Design the sleeve that carries the nut's force to the cross pin of a V-band clamp. Each pump has two, so we need 600 a year.

An M6 bolt passes through the Ø9 pin and continues 40 mm past it. Measure outward along the bolt from the pin's outer face. The strap loop that holds the pin crosses the bolt just there, and a slot in it, 10.5 mm wide, leaves the way free. The slot ends 8 mm out, where the loop lies 5.8 mm below the bolt's axis. From there the band curves away, to 12 mm below the axis at 17 mm out.

The nut is an M6 locknut, 10 mm across flats, too wide for the slot. A socket must fit over it without touching the band. Tightened to 4 N·m, it presses with about 3.3 kN.

The nut, 11.5 mm over its corners, cannot follow the bolt through a 10.5 mm slot, so a sleeve reaches through in its place. It is turned from 304 bar, which does not rust where the nut rubs off its paint.

The stem is Ø10, with 0.25 mm on each side in the slot, and its Ø6.4 bore slides over the M6 bolt. The force gives 3,300 N / 46 mm² = 71 MPa in the stem. Its flat end meets the round pin along two short lines and will bed in a little there.

The outer 6 mm form a Ø12 collar that supports the nut to its corners. The collar begins 11.5 mm from the pin, past the end of the slot, so it cannot catch on the loop.

The whole sleeve is 17.5 mm long. There the band lies 12 mm below the bolt's axis, enough for a socket, and the bolt still projects about 15 mm beyond the nut.

CAD program (OpenSCAD, mm):

```openscad
// Clamp spacer.

$fn = 96;

CLEAR = 6.4;  // M6 screw: clearance hole
SPACER_D = 10;
SPACER_L = 17.5;
COLLAR_D = 12;
COLLAR_L = 6;
eps = 0.01;

module boss(d, z0, z1) {
    translate([0, 0, z0])
        cylinder(d = d, h = z1 - z0);
}

module hole(d, z0, z1) {
    boss(d, z0 - eps, z1 + eps);
}

difference() {
    union() {
        boss(SPACER_D, 0, SPACER_L);
        boss(COLLAR_D, SPACER_L - COLLAR_L, SPACER_L);
    }
    hole(CLEAR, 0, SPACER_L);
}
```
